This shaft turns a belt pulley's torque into thrust on a rack, in each drive of a cutting machine. Heights are from the face that the rack lies on.

- Rack: module 1.5, 20°, 17 mm high, hardened. The pinion has 20 teeth.
- Two 6001 bearings (12 x 28 x 8 mm), at 22 to 30 and 63 to 71 mm, with a loose spacer between their inner rings. Both go on from the top and are pressed on.
- Pulley: bore 12 mm, from 76 to 104 mm, with a 4 x 4 x 20 mm key.
- Peak load: 9 N m from the belt, 540 N along the rack and 197 N away from it. The belt pulls sideways with about 280 N at 94 mm.
- Open to metal dust, no regular greasing.
- 180 a year.

With 20 teeth the root circle is about 26 mm and the bearings' bore 12 mm, so pinion and shaft can be one piece. That spares a hub, a key and their run-out. C45 allows hard teeth on a tough core.

The teeth are 17 mm wide and start 2 mm above the rack's base face, so they clear it. A 16 mm collar then carries the lower bearing's inner ring, and a circlip groove at 71 mm holds the stack from above.

The nominal stress is highest just above the lower bearing, where the shaft is relieved to 11.7 mm. About 9 N m of bending and 9 N m of torque give about 75 MPa there, low for C45. The relief leaves two short seats of 12.005 mm to grind and to press over. The lower seat meets the collar in a radius of 0.2 mm, to which the grinding wheel's edge is dressed. A sharp corner is one that the wheel can't reach and where a crack could start; the bearing's own corner leaves room for 0.3 mm at most.

The blank is turned between chuck and centre, hobbed, and its keyway milled. Then the teeth are induction hardened and the seats ground.

The model, in CadQuery:

```python
"""Pinion shaft. Pinion cut on its shaft; z is the height above the face that the rack lies on."""

import math
import cadquery as cq

BLOCK_TOP = 45
MODULE, PRESSURE, BACKLASH = 1.5, 20, 0.08
TOOTH = math.pi * MODULE
PINION_TEETH, PINION_W, PINION_Z = 20, 17, 2
PLATE_T = 10  # each of the two plates under the flange of the bearings' housing
CARRIER_TOP = BLOCK_TOP + PLATE_T
DRIVE_TOP = CARRIER_TOP + PLATE_T
CARTRIDGE_LOW = 22
CARTRIDGE_FLANGE_T = 6
CARTRIDGE_TOP = DRIVE_TOP + CARTRIDGE_FLANGE_T
LEAD_IN = 0.5
B6001 = (12, 28, 8)
PINION_COLLAR, PINION_FILLET, PINION_SEAT, PINION_RELIEF = 16, 1, B6001[0] + 0.005, 11.7  # the seats are k5
SEAT_FILLET = 0.2  # under the lower bearing, whose own corner leaves room for 0.3
SPACER_Z = (CARTRIDGE_LOW + B6001[2], CARTRIDGE_TOP - B6001[2])
RELIEF_Z = (SPACER_Z[0] + 2, SPACER_Z[1] - 2)
CLIP_12 = (11.5, 1.1, 1)  # DIN 471: groove diameter and width, thickness
PULLEY_Z, PULLEY_FACE, PULLEY_HUB = 76, 20, 8
PULLEY_TOP = PULLEY_Z + PULLEY_HUB + PULLEY_FACE
KEY = 4
KEY_LONG = 20
KEY_DEEP = 2.5
KEY_Z = PULLEY_Z + 11


def involute_wheel(teeth, width):
    """A spur wheel with a tooth on +x."""
    pitch = MODULE * teeth / 2
    base, tip, root = pitch * math.cos(math.radians(PRESSURE)), pitch + MODULE, pitch - 1.25 * MODULE
    roll = lambda r: math.tan(math.acos(base / r)) - math.acos(base / r)
    half = lambda r: math.degrees((TOOTH / 2 - BACKLASH) / (2 * pitch) + roll(pitch) - roll(max(r, base)))
    at = lambda r, a: (r * math.cos(math.radians(a)), r * math.sin(math.radians(a)))
    radii, step = [base + (tip - base) * k / 4 for k in range(5)], 360 / teeth
    wheel = cq.Workplane("XY").moveTo(*at(root, -half(root)))
    for a in (k * step for k in range(teeth)):
        wheel = (
            wheel.lineTo(*at(base, a - half(base)))
            .spline([at(r, a - half(r)) for r in radii[1:]], includeCurrent=True)
            .threePointArc(at(tip, a), at(tip, a + half(tip)))
            .spline([at(r, a + half(r)) for r in radii[-2::-1]], includeCurrent=True)
            .lineTo(*at(root, a + half(root)))
            .threePointArc(at(root, a + step / 2), at(root, a + step - half(root)))
        )
    return wheel.close().extrude(width)


r, groove = B6001[0] / 2, CLIP_12[0] / 2
spindle = (
    cq.Workplane("XZ")
    .polyline([
        (0, PINION_Z + PINION_W),
        (PINION_COLLAR / 2, PINION_Z + PINION_W),
        (PINION_COLLAR / 2, CARTRIDGE_LOW),
        (PINION_SEAT / 2, CARTRIDGE_LOW),
        (PINION_SEAT / 2, CARTRIDGE_TOP),
        (groove, CARTRIDGE_TOP),
        (groove, CARTRIDGE_TOP + CLIP_12[1]),
        (r, CARTRIDGE_TOP + CLIP_12[1]),
        (r, PULLEY_TOP - LEAD_IN),
        (r - LEAD_IN, PULLEY_TOP),
        (0, PULLEY_TOP),
    ])
    .close()
    .revolve(360, (0, 0, 0), (0, 1, 0))
)
shaft = involute_wheel(PINION_TEETH, PINION_W).translate((0, 0, PINION_Z)).union(spindle)

for d, radius in ((PINION_COLLAR, PINION_FILLET), (PINION_SEAT, SEAT_FILLET)):  # the lower end of each
    circles = shaft.edges("%CIRCLE").filter(lambda edge: abs(edge.radius() - d / 2) < 0.01)
    lowest = min(circles.vals(), key=lambda edge: edge.Center().z)
    shaft = shaft.newObject([lowest]).fillet(radius)

relief = (
    cq.Workplane("XY", origin=(0, 0, RELIEF_Z[0]))
    .circle(PINION_COLLAR / 2)
    .circle(PINION_RELIEF / 2)
    .extrude(RELIEF_Z[1] - RELIEF_Z[0])
)
key = (
    cq.Workplane("YZ", origin=(B6001[0] / 2 - KEY_DEEP, 0, KEY_Z))
    .slot2D(KEY_LONG, KEY, 90)
    .extrude(KEY)
)

result = shaft.cut(relief).cut(key)
```
